- A dark ring between a robot's body and its cap, through which signal lights show.
- Datum: the body's middle, on top of the metal frame below. Millimetres.
- Frame: foam tape lies along its edge, 8 wide, squeezed to 2. Its outline is 479 × 534.
- Cap: lower edge 34 above the frame, outline 477 × 532, corner radius about 79. The ring is bonded to it and lifts off with it.
- Light guides, front and rear, on both sides of the middle: bars 14 high, centred 18 up, from x = 79 to 136 and from 141 to 169. They are bonded behind the ring and stand out through it.
- A sensor lead, 3 thick, leaves each flank in the middle, 17 up, into a closed sensor hood, 120 long, that is bonded on the outside of ring and cap.
- Load: only the foam's push and careless hands.
- Splashes and disinfectant.
- Needed: 200 a year.

The ring is half a metre across but only 32 mm high. Forming it as a shallow box from tinted polycarbonate and trimming away roof and rim gives the crowned sides and round corners without a joint. The tint is in the sheet, so the ring needs no paint.

Its sides lean in by 1.4 mm over their height, or 2.5°. That releases it from the tool and leads from the frame's outline to 0.5 mm inside the cap's. It is trimmed to 31.85 mm: 2 mm remains for the foam and 0.15 mm for adhesive under the cap.

Eight slots are routed for the light bars, each 0.3 mm larger all round. Between a long and a short slot only 4.4 mm of material is left, which is one reason for tough polycarbonate with a 3 mm wall. A 12 mm hole in each flank passes the sensor's lead with room to spare.

Disinfectant is polycarbonate's weak spot: alkalis, amines and some quaternary ammonium cleaners crack it where it is under stress. So the ring is annealed after routing, for two hours at about 120 °C on a fixture, and cools slowly before anything is bonded to it. That relieves the stress left by forming and routing, but doesn't make polycarbonate proof against every cleaner: the writer of the robot's manual is asked to name disinfectants that it withstands.

The model, in build123d:

```python
"""Band. Origin on the floor under the body's middle, 622 below the top of the metal frame; z up."""

import functools
from build123d import *

WIDTH = 540
LENGTH = 595
WALL = 3
SIDE_CROWN, END_CROWN, CORNER = 6, 12, 92
SHOULDER = 622
BAND_TOP = 656
BAND_BACK = (30.5, 32)
BAND_TRIM = 0.15
BAND_SEAL = (8, 3, 2)  # foam tape between top frame and band: wide, free and squeezed
LIGHT_Z, LIGHT_H, LIGHT_BARS = 640, 14, [(79, 136), (141, 169)]
HOOD_SONAR_Z = 639
UP = (Align.CENTER, Align.CENTER, Align.MIN)
SIDES = (-1, 1)


def pillow(z, half_w, half_l, side_crown, end_crown, corner):
    """A level outline with four crowned sides and round corners."""
    x, y = half_w - side_crown, half_l - end_crown
    with BuildSketch(Plane.XY.offset(z)) as outline:
        with BuildLine():
            for k in SIDES:
                ThreePointArc((k * x, -k * y), (k * half_w, 0), (k * x, k * y))
                ThreePointArc((k * x, k * y), (0, k * half_l), (-k * x, k * y))
        make_face()
        fillet(outline.vertices(), corner)
    return outline.sketch


def plan(z, back, wall=0.0):
    """The body's outline at a height, set back from that of its foot."""
    return pillow(z, WIDTH / 2 - back - wall, LENGTH / 2 - back - wall, SIDE_CROWN, END_CROWN, CORNER - 0.4 * back - wall)


@functools.cache
def band_form(wall):
    slope = (BAND_BACK[1] - BAND_BACK[0]) / (BAND_TOP - SHOULDER)
    with BuildPart() as body:
        loft([plan(z, BAND_BACK[0] + slope * (z - SHOULDER), wall) for z in (SHOULDER - 25, BAND_TOP + 10)])
    return body.part


def light_bars(sides, play):
    with BuildSketch(Plane.XZ.offset(LENGTH / 2 - 60)) as bars:
        for k in sides:
            for start, end in LIGHT_BARS:
                with Locations((k * (start + end) / 2, LIGHT_Z)):
                    RectangleRounded(end - start + 2 * play, LIGHT_H + 2 * play, 4 + play)
    return bars.sketch


# Tinted polycarbonate, annealed after routing and before bonding, against stress cracking in disinfectant
with BuildPart() as band:
    add(band_form(0))
    add(band_form(WALL), mode=Mode.SUBTRACT)
    with Locations((0, 0, SHOULDER + BAND_SEAL[2])):
        Box(WIDTH, LENGTH, BAND_TOP - BAND_TRIM - SHOULDER - BAND_SEAL[2], align=UP, mode=Mode.INTERSECT)
    slots = extrude(light_bars(SIDES, 0.3), 40, mode=Mode.PRIVATE)
    with PolarLocations(0, 2):
        add(slots, mode=Mode.SUBTRACT)
    with Locations((0, 0, HOOD_SONAR_Z)):
        Cylinder(6, WIDTH, rotation=(0, 90, 0), mode=Mode.SUBTRACT)  # leads of the side sonars

result = band.part
```
